- Half of a toy tyrannosaur's head, split along the middle. It should look half machine. A child closes both halves round the neck and can open them again.
- Datum: X from the crankshaft, Y from the floor, Z from the middle plane.
- Neck post: root at (37, 81.4), leaning 32° forward of plumb, 8 mm across. A 10.4 mm flange starts 10.7 mm up the post. At its root the post blends into a 10.4 mm collar, whose face is 0.4 mm up, with a 0.8 mm fillet.
- The head turns on the post by hand and stays where it is put.
- Other half: six-sided sockets, 2.32 mm across flats, gripping 3.5 mm deep, at (43, 110), (66, 106), (85, 97) and (74.5, 73.6).
- Eye sticker: flat, about 22 × 17 mm, centred at (61.3, 101.2), Z 17.2. Its long side is nearly upright, and it is notched round the jaw's hinge disc.
- Load: a 90 N pull along the neck, shared by the halves.
- 100,000 a year.

Here 45 N has to pass from a small flange into a thin shell. The rest is shape, so I mould it in ABS with walls of about 1.3 mm, parted on the seam.

- A rib 13 mm wide and 1.2 mm thick crosses the neck just under the flange. It bears on half a ring: 45/17 = 2.6 MPa. On its own it would bend, so a 0.9 mm web at each end ties it to the lower wall. The pull test must still prove this corner.
- The neck bore is 7.92 mm on an 8 mm post. That light grip holds the head where the child turns it.
- Four 2.4 mm pegs crush the flats of the sockets, and are spread from nape to nose and jaw.
- The jaw is moulded open. The hinge disc is decoration, which saves a joint.
- The lips lean with the draw, so the open mouth needs no side core.
- The cheek is flat where the sticker goes.

The part in CadQuery (millimetres):

```python
"""Right head half."""

import math
import cadquery as cq

DRAFT = 1.0
CRUSH = 0.08
PEG_D, PEG_L = 2.4, 3.5  # pegs that join half shells
POST_D = 3.4  # the posts under pegs
NECK_AT, NECK_LEAN = cq.Vector(37, 81.4), 32  # the post leans forward
HEAD_HALF, HEAD_WALL = 17.2, 1.3  # half width over the cheeks
SKULL = [
    (56, 75.5, 56, 81.5, 0.7), (66, 74.5, 65, 80, 0.7), (78, 74, 73, 79.5, 0.6), (90, 75, 80, 79.5, 0.6), (97.5, 79.5, 83, 80.3, 0.6),
    (100.3, 86, 84, 81.5, 0.6), (101.4, 92, 83.6, 82.5, 0.62), (101.8, 98, 82.6, 83.3, 0.64), (100.5, 102.5, 81.3, 83.9, 0.64), (97, 105.2, 79.6, 84.4, 0.62),
    (91, 106.4, 76.8, 85.3, 0.6), (85, 107.1, 73.6, 87.5, 0.6), (80, 108.6, 71.3, 92.5, 0.64), (77.3, 111.6, 70.4, 99.5, 0.7), (75.2, 115.3, 69.3, 105.5, 0.72),
    (72, 118.3, 66.8, 109.7, 0.72), (66.5, 120.2, 63, 112, 0.74), (60, 121.1, 58.5, 112.7, 0.76), (53, 121.2, 53.5, 112.5, 0.76), (46, 120, 48, 111.5, 0.76),
    (39.5, 117.5, 44, 109, 0.7), (34, 113.3, 40, 106.6, 0.64), (30.3, 107.5, 37.8, 103.6, 0.6), (28.7, 100.5, 37, 100, 0.6), (29.2, 94, 37.4, 96, 0.62),
    (31.3, 89.3, 38.7, 92.5, 0.65), (34.5, 85.2, 41.3, 89.3, 0.68), (39.5, 81.2, 43.5, 85.7, 0.72), (46.5, 77, 49, 83, 0.72)]
JAW_HALF, JAW_NARROWS, JAW_FULL = 15.3, -0.12, 0.67
JAW = [
    (52.5, 79, 57, 80.5), (57, 74.2, 59, 78.3), (66, 70.7, 66.5, 75.5), (75, 67.2, 73, 73), (82.5, 65.3, 77.5, 72), (88.3, 66.5, 80, 73), (92.7, 70.4, 81, 75),
    (94.5, 76.5, 81, 77.7), (89.5, 84, 78.5, 81), (78, 89.5, 73, 84), (64, 90.5, 64, 85.3), (54.5, 86, 58, 83.3)]
UPPER_LIP = [(68, 88.6), (74, 89.8), (80, 89.1), (87, 87.3), (95, 86.3), (104, 86.6)]
LOWER_LIP = [(60, 83.6), (68, 83), (73, 81.1), (80, 76.6), (86, 73), (92, 70.6), (98, 69)]
UPPER_TEETH = [(2.6, 72, 89.6, 14.2, 0, -86), (3, 78.4, 89.3, 14.2, 0, -96), (3.2, 85.4, 87.6, 13.8, -8, -98), (3.5, 92.3, 86.5, 11.9, -25, -94)]  # size, x, y, z, turn, direction
LOWER_TEETH = [(2.7, 74.4, 80.2, 12.9, 8, 60), (2.6, 79.9, 76.7, 11.5, 14, 58), (2.4, 85, 73.5, 8.8, 32, 62)]
TOOTH_HALF, TOOTH_SUNK = 1.5, 0.8
HINGE_AT, HINGE_R, HINGE_TOP, HINGE_BOSS_R, HINGE_BOSS_TOP = cq.Vector(55.8, 84), 11.8, 20.5, 6.8, 22.5  # make-believe jaw joint: the jaw is moulded open
CROSS_L, CROSS_W, CROSS_DEPTH = 8.8, 2.8, 0.9  # the cross in the jaw boss
CROWN = [
    (53, 113.5, 52, 115.5), (63, 116, 56.5, 117), (66.4, 119.6, 58, 118.4, 0.66), (64.6, 121.7, 57.3, 119.7, 0.68), (60, 122.6, 55.5, 120.3, 0.76), (54, 123, 52.5, 120.4),
    (47.5, 122.2, 48.5, 119.6), (41, 119.7, 44.5, 117.9), (36.4, 116.8, 41.5, 115.7, 0.74), (36.3, 113, 41.5, 113.6, 0.74), (44, 111.5, 45.5, 113.5)]
CROWN_HALF, CROWN_FULL = 13, 0.85
BROW = [
    (43, 112.8, 46, 113.2), (45, 111.3, 47.3, 113), (51, 112.2, 52, 114.1), (59, 113.2, 58, 115), (66, 112.3, 62.5, 114.8), (71.5, 110.2, 65.3, 114.2),
    (74.5, 110.2, 66.3, 114.3), (74.3, 113, 65.5, 115), (69, 116.8, 62.7, 115.8), (60, 119.3, 58, 116.1), (51, 118.1, 52, 115.2), (45, 115.3, 47.3, 113.9)]
BROW_ROOT, BROW_TOP, BROW_CORE = 8, 19.2, [(50, 114.8), (59, 115.9), (68, 113.9)]
EAR_AT, EAR_FLATS, EAR_TOP = cq.Vector(41, 101.6), 14, 20
EAR_FACE_FLATS, EAR_STEP = 11, 0.8  # a smaller hexagon stands on the ear plate
EAR_SLOT_L, EAR_SLOT_W, EAR_SLOT_PITCH = 5.6, 1.8, 3.6
NAPE = [(94, 14.2), (113, 14), (132, 13.8), (149, 13.7), (164, 13.7), (178, 13.9), (192, 14.3), (206, 15), (220, 16.2)]  # angle and reach of each rib from the ear
NAPE_R, NAPE_TOP, NAPE_FULL = 2.4, 17.9, 0.6
HOSES = [[(45.3, 96.6), (47.1, 94.2), (50, 92.3)], [(43.4, 95.3), (45.3, 92.6), (48.2, 90.4)]]
HOSE_R = 1.1
CHEEK_BAND, CHEEK_BAND_R, CHEEK_BAND_TOP = [(38, 95.5), (40.6, 89.4), (47, 84.4)], 1.7, 18  # from the nape to the jaw disc
NOSE_RIDGES = [(77, 84, 110.3), (83, 87.8, 109), (87, 91.3, 107.8)]  # from, to, top
NOSE_RIDGE_R = 9.6
NOSTRIL_AT, NOSTRIL_LEAN, NOSTRIL_TOP, NOSTRIL_SLOPE = cq.Vector(94.6, 98), 50, 14.2, -0.5
NOSTRIL_RADII, NOSTRIL_HOLE_RADII, NOSTRIL_DEPTH = (4.8, 4.2), (2.6, 2.1), 1.8  # the hole runs straight across the head
HEAD_PEGS = [(43, 110), (66, 106), (85, 97), (74.5, 73.6)]  # x, y
NECK_D = 8
NECK_L = 10.6
NECK_COLLAR_D = 10.4
NECK_FILLET = 0.8
BULKHEAD_W, BULKHEAD_WEB_T = 13, 0.9  # the post's flange holds the head by this rib; a web at each end ties it to the wall and takes a pull on the head

ORIGIN, X_AXIS, Y_AXIS, Z_AXIS = cq.Vector(0, 0, 0), cq.Vector(1, 0, 0), cq.Vector(0, 1, 0), cq.Vector(0, 0, 1)


def polar(reach, angle):
    return cq.Vector(reach * math.cos(math.radians(angle)), reach * math.sin(math.radians(angle)))


def left(way):
    """That direction after a quarter turn about Z."""
    return cq.Vector(-way.y, way.x)


def lean(length, angle=DRAFT):
    """What a drafted face gains over that length."""
    return length * math.tan(math.radians(angle))


def spans(points, steps):
    """The cubic spans of a smooth closed curve through points, four poles each."""
    count = len(points)
    chords = [(points[(i + 1) % count] - p) / h for i, (p, h) in enumerate(zip(points, steps))]
    ways = list(chords)
    for i in list(range(count)) * 12:
        before, after = steps[i - 1], steps[i]
        ways[i] = ((chords[i - 1] * 3 - ways[i - 1]) * after + (chords[i] * 3 - ways[(i + 1) % count]) * before) / (2 * (before + after))
    return [[p, p + w * (h / 3), q - v * (h / 3), q] for p, q, w, v, h in zip(points, points[1:] + points[:1], ways, ways[1:] + ways[:1], steps)]


def pillow(rows, low, high, full=0.7, wall=0.0, rise=0.0):
    """A rounded body: its outline (anticlockwise) at Z = low curves in to a flat at Z = high, which slopes by rise along X. With wall: the room inside it."""
    rims, flats = [cq.Vector(*r[:2]) for r in rows], [cq.Vector(*r[2:4]) for r in rows]
    sides = [b - a for a, b in zip(rims, rims[1:] + rims[:1])]
    middle = sum(f.x for f in flats) / len(flats)
    meridians = []
    for i, (rim, flat) in enumerate(zip(rims, flats)):
        inward = left((sides[i].normalized() + sides[i - 1].normalized()).normalized())
        k = rows[i][4] if len(rows[i]) > 4 else full
        rim, flat = rim + inward * wall, flat + inward * max(0, wall - 0.5 * (flat - rim).Length)
        foot, top = low - bool(wall), high - wall + rise * (flat.x - middle)
        meridians.append([rim + cq.Vector(0, 0, foot), rim + inward * lean(k * (top - foot), 1.5 * DRAFT) + cq.Vector(0, 0, foot + k * (top - foot)),
                          flat + (rim - flat) * k + cq.Vector(0, 0, top - 0.02 * (top - foot)), flat + cq.Vector(0, 0, top)])
    levels = [spans(list(level), [side.Length ** 0.7 for side in sides]) for level in zip(*meridians)]
    sections = []
    for t in [i / 20 for i in range(21)]:
        edges = [cq.Edge.makeBezier([a * (1 - t) ** 3 + b * (3 * t * (1 - t) ** 2) + c * (3 * t ** 2 * (1 - t)) + d * t ** 3 for a, b, c, d in zip(*patch)])
                 for patch in zip(*levels)]
        sections.append(cq.Wire.assembleEdges(edges))
    return cq.Solid.makeLoft(sections)


def oblong(path, radius, end_run, side_run):
    """Rows for a pillow with round ends that lies along path; its flat stands in by end_run and side_run."""
    line = cq.Edge.makeSpline([cq.Vector(*p) for p in path])
    length = line.Length()
    ends = [(length - radius * (1 - math.cos(math.radians(a))), math.sin(math.radians(a))) for a in (-90, -45, 0, 45, 90)]
    half = [(length / 2, -1), *ends]
    rows = []
    for along, side in half + [(length - s, -t) for s, t in half]:
        inner = end_run + along * (1 - 2 * end_run / length)
        row = []
        for s, r in ((along, radius), (inner, radius - side_run)):
            u = min(max(s / length, 0), 1)
            spot = line.positionAt(u) + left(line.tangentAt(u)) * (side * r)
            row += [spot.x, spot.y]
        rows.append(tuple(row))
    return rows


def polygon(corners):
    """A wire through corners; a third number rounds that corner."""
    points, path, edges = [cq.Vector(*c[:2]) for c in corners], [], []
    for i, (point, corner) in enumerate(zip(points, corners)):
        before, after = (points[i - 1] - point).normalized(), (points[(i + 1) % len(points)] - point).normalized()
        half, radius = before.getAngle(after) / 2, corner[2] if len(corner) > 2 else 0
        path.append([point + before * (radius / math.tan(half)), point + after * (radius / math.tan(half))])
        if radius:
            edges.append(cq.Edge.makeThreePointArc(path[-1][0], point + (before + after).normalized() * (radius / math.sin(half) - radius), path[-1][1]))
    edges += [cq.Edge.makeLine(a[1], b[0]) for a, b in zip(path, path[1:] + path[:1])]
    return cq.Wire.assembleEdges(edges)


def slab(outline, low, high, edge):
    """A drafted prism on an outline from Z = low to high, its top rounded by edge."""
    foot = outline.moved(cq.Location(cq.Vector(0, 0, low)))
    prism = cq.Solid.extrudeLinear(foot, [], cq.Vector(0, 0, high - low), DRAFT)
    return cq.Workplane(obj=prism).faces(">Z").edges().fillet(edge)


def turned(profile):
    """A body of revolution about Z; a third number rounds that corner of the profile."""
    upright = polygon(profile).moved(cq.Location(ORIGIN, X_AXIS, 90))
    return cq.Solid.revolve(upright, [], 360, ORIGIN, Z_AXIS)


def post(at, d, start, end, taper=0.8 * DRAFT):
    """A round post along Z that is d across at its end and grows toward its start."""
    return cq.Solid.makeCone(d / 2 + lean(abs(end - start), taper), d / 2, abs(end - start), at + cq.Vector(0, 0, start), cq.Vector(0, 0, end - start))


def pin(at, d, start, end, lead=0.3):
    """A parallel pin along Z with a lead-in at its end."""
    way = math.copysign(lead, end - start)
    return turned([(0, start), (d / 2, start), (d / 2, end - way), (d / 2 - lead, end), (0, end)]).moved(cq.Location(at))


def bore(d, mouth, floor, lead=0.3):
    """A hole along Z with a lead-in at its mouth."""
    return turned([(0, mouth - lead), (d / 2 + 2 * lead, mouth - lead), (d / 2, mouth + lead), (d / 2, floor), (0, floor)])


def rib(a, b, thickness, root, tip, taper=0.6 * DRAFT):
    """A drafted wall from a to b that stands on Z = root and is that thick at Z = tip."""
    length, grow = (b - a).Length, 2 * lean(abs(root - tip), taper)
    return (
        cq.Workplane(cq.Plane((a + b) / 2 + cq.Vector(0, 0, root), b - a, Z_AXIS))
        .rect(length + grow, thickness + grow)
        .workplane(offset=tip - root)
        .rect(length, thickness)
        .loft(ruled=True)
    )


def cross(at, top):
    """The recess of a make-believe cross-head screw."""
    arms = [cq.Workplane("XY").slot2D(CROSS_L, CROSS_W, angle).extrude(2 * CROSS_DEPTH) for angle in (45, -45)]
    return (
        arms[0].union(arms[1])
        .edges("|Z")
        .edges(cq.selectors.BoxSelector((-CROSS_W, -CROSS_W, 0), (CROSS_W, CROSS_W, 2 * CROSS_DEPTH)))
        .fillet(0.5)
        .translate((at.x, at.y, top - CROSS_DEPTH))
    )


NECK = cq.Plane(NECK_AT, xDir=polar(1, -NECK_LEAN), normal=polar(1, 90 - NECK_LEAN))


def past_lip(lip, corners, shift, forward, up):
    """All that lies beyond a lip, closed through corners. For draft it leans forward and up (1) or the other way (-1) along Z."""
    slope = lean(1, 0.8 * DRAFT)
    lip, corners = [[cq.Vector(x, y + shift, -1) for x, y in points] for points in (lip, corners)]
    outline = cq.Wire.assembleEdges([cq.Edge.makeSpline(lip), *cq.Wire.makePolygon([lip[-1], *corners, lip[0]]).Edges()])
    return cq.Solid.extrudeLinear(outline, [], cq.Vector(forward * slope, up * slope, 1) * HINGE_BOSS_TOP)


def tooth_place(x, y, z, turn, points):
    return cq.Location(cq.Vector(x, y, z), Z_AXIS, points - 90) * cq.Location(ORIGIN, Y_AXIS, turn) * cq.Location(ORIGIN, X_AXIS, -90)


def tooth(size, *place):
    """A blunt, flattened cone whose base is sunk in the lip."""
    ring = [polar(1, 30 + 60 * k) for k in range(6)]
    rows = [(p.x * 0.9 * size, p.y * TOOTH_HALF, p.x * 0.5, p.y * 0.3) for p in ring]
    return pillow(rows, -TOOTH_SUNK, size, 0.45).moved(tooth_place(*place))


def ear_outline(flats, corner):
    points = [EAR_AT + polar(flats / math.sqrt(3), 30 + 60 * k) for k in range(6)]
    return polygon([(p.x, p.y, corner) for p in points])


def head_skin():
    """The right half of the head as one solid."""
    skull = pillow(SKULL, -0.5, HEAD_HALF).cut(past_lip(UPPER_LIP, [(104, 68), (58, 68), (62, 80), (68, 82.3)], 0, 1, -1))
    jaw = pillow(JAW, -0.5, JAW_HALF, JAW_FULL, rise=JAW_NARROWS).cut(past_lip(LOWER_LIP, [(98, 95), (60, 95)], 0, 1, 1))
    hinge = turned([(0, -0.5), (HINGE_R, -0.5), (HINGE_R - lean(HINGE_TOP), HINGE_TOP, 2.6), (HINGE_BOSS_R + 1.3, HINGE_TOP, 0.4), (HINGE_BOSS_R + 1.2, HINGE_TOP - 2.2),
                    (HINGE_BOSS_R + 0.1, HINGE_TOP - 2.2), (HINGE_BOSS_R, HINGE_BOSS_TOP, 2), (0, HINGE_BOSS_TOP)]).moved(cq.Location(HINGE_AT))
    skin = (
        cq.Workplane(obj=skull)
        .union(jaw)
        .union(hinge)
        .cut(cross(HINGE_AT, HINGE_BOSS_TOP))
        .union(pillow(CROWN, -0.5, CROWN_HALF, CROWN_FULL))
        .union(pillow(BROW, BROW_ROOT, BROW_TOP, 0.72, rise=0.02))
    )
    for angle, reach in NAPE:
        path = [(p.x, p.y) for p in (EAR_AT + polar(0.5, angle), EAR_AT + polar(reach, angle))]
        skin = skin.union(pillow(oblong(path, NAPE_R, 6.3, NAPE_R - 0.4), -0.5, NAPE_TOP, NAPE_FULL))
    skin = skin.union(pillow(oblong(CHEEK_BAND, CHEEK_BAND_R, 2, CHEEK_BAND_R - 0.4), HEAD_HALF - 1.1, CHEEK_BAND_TOP))
    skin = skin.union(slab(ear_outline(EAR_FLATS, 2.4), HEAD_HALF - 4, EAR_TOP - EAR_STEP, 1.1))
    skin = skin.union(slab(ear_outline(EAR_FACE_FLATS, 1), EAR_TOP - EAR_STEP - 0.2, EAR_TOP, 0.5))
    slots = (
        cq.Workplane("XY", origin=(EAR_AT.x, EAR_AT.y, EAR_TOP))
        .rarray(EAR_SLOT_PITCH, 1, 2, 1)
        .rect(EAR_SLOT_W, EAR_SLOT_L)
        .extrude(-0.6)
        .edges("|Z")
        .fillet(0.7)
    )
    skin = skin.cut(slots)
    for hose in HOSES:
        path = cq.Edge.makeThreePointArc(*[cq.Vector(x, y, HEAD_HALF - 0.1) for x, y in hose])
        skin = skin.union(cq.Workplane(cq.Plane(path.startPoint(), normal=path.tangentAt(0))).circle(HOSE_R).sweep(path))
    for start, end, top in NOSE_RIDGES:
        profile = polygon([(start - 0.6, 0), (end + 0.6, 0), (end - 0.1, NOSE_RIDGE_R, 0.9), (start + 0.1, NOSE_RIDGE_R - 0.1)])
        ridge = cq.Solid.revolve(profile, [], 150, ORIGIN, X_AXIS)
        skin = skin.union(ridge.moved(cq.Location(cq.Vector(0, top - NOSE_RIDGE_R, 0), X_AXIS, -20)))
    path = [(p.x, p.y) for p in (NOSTRIL_AT - polar(NOSTRIL_RADII[0], NOSTRIL_LEAN), NOSTRIL_AT + polar(NOSTRIL_RADII[0], NOSTRIL_LEAN))]
    skin = skin.union(pillow(oblong(path, NOSTRIL_RADII[1], 1.3, 1.1), 3, NOSTRIL_TOP, 0.9, rise=NOSTRIL_SLOPE))
    floor = cq.Plane(NOSTRIL_AT + cq.Vector(0, 0, NOSTRIL_TOP - NOSTRIL_DEPTH), xDir=cq.Vector(1, 0, NOSTRIL_SLOPE), normal=cq.Vector(-NOSTRIL_SLOPE, 0, 1))
    nostril = cq.Workplane(floor).ellipse(*NOSTRIL_HOLE_RADII, rotation_angle=NOSTRIL_LEAN).val()
    skin = skin.cut(cq.Solid.extrudeLinear(nostril, [], cq.Vector(0, 0, NOSTRIL_DEPTH + 1)))
    for t in UPPER_TEETH + LOWER_TEETH:
        skin = skin.union(tooth(*t))
    collar = turned([(0, 0.6), (NECK_COLLAR_D / 2, 0.6), (NECK_COLLAR_D / 2 + 0.4, 2.4), (0, 2.4)])
    skin = skin.union(collar.moved(cq.Location(NECK)))
    return skin.intersect(cq.Workplane("XY").box(400, 400, 100, centered=(True, True, False)))


def head_room():
    skull = pillow(SKULL, -0.5, HEAD_HALF, wall=HEAD_WALL).cut(
        past_lip([(66.8, 88.3), *UPPER_LIP[1:]], [(104, 66), (57, 66), (61, 80), (66.8, 82)], HEAD_WALL - 0.1, -1, 1))
    jaw = pillow(JAW, -0.5, JAW_HALF, JAW_FULL, HEAD_WALL, JAW_NARROWS).cut(past_lip(LOWER_LIP, [(98, 95), (60, 95)], 0.1 - HEAD_WALL, -1, -1))
    inner, floor = HINGE_R - HEAD_WALL - 0.1, HINGE_TOP - 2.2 - HEAD_WALL
    hinge = turned([(0, -1), (inner, -1), (inner - lean(floor), floor), (HINGE_BOSS_R - HEAD_WALL, floor), (HINGE_BOSS_R - 2, HINGE_BOSS_TOP - 2.2), (0, HINGE_BOSS_TOP - 2.2)])
    return (
        cq.Workplane(obj=skull)
        .union(jaw)
        .union(hinge.moved(cq.Location(HINGE_AT)))
        .union(pillow(CROWN, -0.7, CROWN_HALF, CROWN_FULL, HEAD_WALL + 0.1))
        .union(post(EAR_AT, EAR_FLATS - 5, HEAD_HALF - 3, EAR_TOP - 2, 10))
        .union(pillow(oblong(BROW_CORE, 1.7, 3, 1.1), BROW_ROOT - 2, BROW_TOP - 1.7, 0.85))
    )


bulkhead = NECK_AT + NECK.zDir * (NECK_L - 0.9)
webs = [NECK.xDir * (side * (BULKHEAD_W - BULKHEAD_WEB_T) / 2) for side in (1, -1)]

room = head_room()
for at in HEAD_PEGS:
    room = room.cut(post(cq.Vector(*at), POST_D, EAR_TOP, 0))
room = room.cut(rib(bulkhead - NECK.xDir * (BULKHEAD_W / 2), bulkhead + NECK.xDir * (BULKHEAD_W / 2), 1.2, HEAD_HALF + 1, 0))
for web in webs:
    room = room.cut(rib(NECK_AT + web, bulkhead + web, BULKHEAD_WEB_T, HEAD_HALF + 1, 0))

half = head_skin().cut(room)
half = half.cut(bore(NECK_D - CRUSH, 0.6, NECK_L, NECK_FILLET - 0.3).moved(cq.Location(NECK)))
for at in HEAD_PEGS:
    half = half.union(pin(cq.Vector(*at), PEG_D, 0, -PEG_L))

result = half
```
